A water cannon stands on a vertical steel pipe in a robot's hull. Its jet pushes with up to 2.4 kN in any direction, and tips the pipe with up to 910 N m, taken at z 624. Design the lengthwise member that takes the fore-and-aft tipping from the pipe into the hull.

On the centre line, with x rearward and z from the ground, it meets:
- the pipe, stainless steel 304, 76.1 across, axis at x -100; it turns rearward at the bottom in a welded mitre, where its underside is at z 292 and the mitre's seam passes x -138
- a cross plate under that bend, front face at x -103
- a bulkhead, rear face at x -556, with metal on the centre line only above z 386
- the floor at z 254, and the deck frame's underside at z 624; on the centre line the frame starts at x -514 and runs rearward

All are weldable. The frame has M6 threads at x -420 and -240, 15 mm off centre, which weld must not reach. The pipe has its own seam round it at the deck frame. Batteries leave 140 mm free to each side. Forty are needed a year.

The jet tips the pipe about the deck frame with up to 910 N m. A deep, thin girder between floor and frame takes that with little metal, so this is a flat 4 mm plate in S235, laser cut and welded along its edges. The pipe is stainless, so the seam to it takes 309L filler.

Over its 418 mm length the moment makes 2.2 kN of shear. Two triangular windows leave a diagonal 58 mm wide at about 45°. It carries 3.1 kN, or 13 MPa on 58 x 4 mm. The windows' corners have 20 mm radii, so that no crack starts there.

The plate reaches under the pipe's bend to the cross plate, which ties in the foot. A square inner corner at x -138, z 292 would sit on the bend's mitre seam, whose bead would hold the plate off the pipe. That corner therefore has a round cut-out of 10 mm radius, centred on it; 28 mm of plate remain below.

Its top front corner slopes off from x -514, where the deck frame ends. Its top rear corner is cut back by 10 mm to pass the seam between pipe and deck frame. Two notches, 50 mm long and 10 deep, interrupt the top edge at x -420 and -240, so the weld stops short of the threads. The chord under them is still 40 mm deep.

The part in CadQuery (millimetres):

```python
"""Stool keel."""

import cadquery as cq

BELLY_T = 4
HULL_FLOOR = 250
HULL_TOP = 624
FLOOR_IN = HULL_FLOOR + BELLY_T
BULKHEADS = (-560, 160)
SADDLE_T = 6
COPE = 10
HATCH_HALF = 420
HATCH_SCREWS = [(x, y) for x in (-476, 76) for y in (150, 330)] + [(x, HATCH_HALF - 11) for x in (-400, -200, 0)] + [(x, 15) for x in (-420, -240, 50)] + [(-100, 114)]
PIPE_D = 76.1
PIPE_Z = 330
PAN_X = -100

front, pipe, foot, elbow = BULKHEADS[0] + BELLY_T, PAN_X - PIPE_D / 2, PAN_X - SADDLE_T / 2, PIPE_Z - PIPE_D / 2
x0, x1, z0, z1, brace = front + 46, pipe - 46, FLOOR_IN + 46, HULL_TOP - 50, 66

windows = (
    cq.Workplane("XZ")
    .polyline([(x0, z0), (x1 - brace, z0), (x0, z1 - 16)]).close()
    .polyline([(x1, z1), (x0 + brace, z1), (x1, z0 + 16)]).close()
    .extrude(BELLY_T / 2, both=True)
    .edges("|Y").fillet(20)
)

# a round relief for the bead of the bend's mitre seam
relief = cq.Workplane("XZ").moveTo(pipe, elbow).circle(COPE).extrude(BELLY_T / 2, both=True)

# the seam stops short of the hatches' threads
notches = (
    cq.Workplane("XZ")
    .pushPoints([(x, HULL_TOP) for x, y in HATCH_SCREWS if y < PIPE_D / 2 and x < pipe])
    .rect(50, 2 * COPE)
    .extrude(BELLY_T / 2, both=True)
    .edges("|Y").fillet(6)
)

result = (
    cq.Workplane("XZ")
    .polyline([
        (front, FLOOR_IN), (foot, FLOOR_IN), (foot, elbow), (pipe, elbow),
        (pipe, HULL_TOP - COPE), (pipe - COPE, HULL_TOP), (front + 42, HULL_TOP), (front, HULL_TOP - 34),
    ])
    .close()
    .extrude(BELLY_T / 2, both=True)
    .cut(windows)
    .cut(relief)
    .cut(notches)
)
```
